The band is the side wall between a machine's deck and its hood, and it also carries one guard hinge. Datum: lower rear corner of its inner face; y forward, z up, depth outward.

- Deck at z = 0 and hood at z = 118. Two M4 threads in the hood, and two under the deck, lie at y = 86 and 201, depth 4. Their screws must be driven from inside.
- The hood's side is 258 mm long and 12 mm thick, with its upright outer corners rounded to 5 mm; the band continues its faces.
- Corner bar on the inner face: M4 screws at y = 10, z = 37 and 82.
- Hinge on the inner face: M4 screws at y = 229 and 247, z = 86. It brings 0.8 N m of friction torque and half of a 1 kg guard.
- The hood rests on it with about 30 N.
- Dust and slurry are wiped off. Quantity: 30 a year.

Screws enter this wall from three directions, so it needs thickness at its edges but not in the middle. I mill it from 12 mm 6061 plate and powder coat it.

A pocket of 200 × 98 mm, 8 mm deep, leaves a 4 mm outer wall. Rims 10 mm high remain at top and bottom for the deck and hood screws. An M4 head is 7 mm across and sits 4 mm from the inner face, so it needs 7.5 mm of depth; the pocket gives 8.

Solid lands stay at the rear, 22 mm wide, for the corner bar, and at the front, 36 mm wide, for the hinge. Their M4 threads are 7.5 mm deep and do not break through. The hinge torque puts 0.8 / 0.018 = 44 N on each screw, which is little for such a thread.

The outer corners are rounded to 5 mm to match the hood, and a 0.5 mm bevel marks the upper seam.

CAD program (CadQuery, mm):

```python
"""Left band, drawn where it stands in the machine: the brief's datum corner lies at x = -208, y = 64, z = 303, and outward is -x."""

import cadquery as cq

BOTH = (-1, 1)
PITCH = {2.5: 0.45, 3: 0.5, 4: 0.7, 5: 0.8, 6: 1, 8: 1.25, 10: 1.5}
CLEAR = {2.5: 2.9, 3: 3.4, 4: 4.5, 5: 5.5, 6: 6.6, 8: 9}
DECK_Z = 303
HOOD_W, SIDE_T, SIDE_R, SIDE_POCKET, RIM, SEAM_BREAK = 440, 12, 5, 8, 10, 0.5
HOOD_Y0 = 64
HOOD_Y1 = 322
SEAM_Z = 421
INNER_X = HOOD_W / 2 - SIDE_T
SIDE_SCREW_X, SIDE_SCREW_Y = INNER_X + 4, (150, 265)
JAMB = 12
JAMB_BAND_Z = (340, 385)
PANEL_T = 4
HINGE_Y = 335
HINGE_Z = 410
LEAF_DROP = 21
LEAF_REACH = 33
LEAF_PITCH = 18


def tap(at, d, depth):
    """A blind thread, its core hole two pitches deeper."""
    thread = at.circle(d / 2).extrude(-depth)
    core = at.circle((d - PITCH[d]) / 2).extrude(-(depth + 2 * PITCH[d]))
    return thread.union(core)


JAMB_Y = HOOD_Y0 + PANEL_T + JAMB / 2


def side_screws(side, z):
    return cq.Workplane("XY", origin=(0, 0, z)).pushPoints(
        [(side * SIDE_SCREW_X, y) for y in SIDE_SCREW_Y]
    )


def inner_holes(side, points, x=INNER_X):
    """Places (y, z) on the inner face of a side plate."""
    return cq.Workplane("YZ", origin=(side * x, 0, 0)).pushPoints(points)


LEAF_POINTS = [(HINGE_Y - LEAF_REACH + s * LEAF_PITCH / 2, HINGE_Z - LEAF_DROP) for s in BOTH]

plate = (
    cq.Workplane("XY", origin=(-HOOD_W / 2, HOOD_Y0, DECK_Z))
    .box(SIDE_T, HOOD_Y1 - HOOD_Y0, SEAM_Z - DECK_Z, centered=False)
    .edges("|Z")
    .edges("<X")
    .fillet(SIDE_R)
)

seam_break = (
    cq.Workplane("XZ", origin=(0, HOOD_Y0, 0))
    .polyline([
        (-HOOD_W / 2, SEAM_Z - SEAM_BREAK),
        (-HOOD_W / 2, SEAM_Z),
        (SEAM_BREAK - HOOD_W / 2, SEAM_Z),
    ])
    .close()
    .extrude(-(HOOD_Y1 - HOOD_Y0))
)

pocket = (
    cq.Workplane("XY", origin=(-INNER_X - SIDE_POCKET, HOOD_Y0 + 22, DECK_Z + RIM))
    .box(SIDE_POCKET, HOOD_Y1 - 36 - (HOOD_Y0 + 22), SEAM_Z - DECK_Z - 2 * RIM, centered=False)
    .edges("|X")
    .fillet(8)
)

band = (
    plate
    .cut(seam_break)
    .cut(pocket)
    .cut(side_screws(-1, DECK_Z).circle(CLEAR[4] / 2).extrude(RIM))
    .cut(side_screws(-1, SEAM_Z).circle(CLEAR[4] / 2).extrude(-RIM))
    .cut(tap(inner_holes(-1, [(JAMB_Y, z) for z in JAMB_BAND_Z]), 4, 7.5))
    .cut(tap(inner_holes(-1, LEAF_POINTS), 4, 7.5))
)

result = band
```
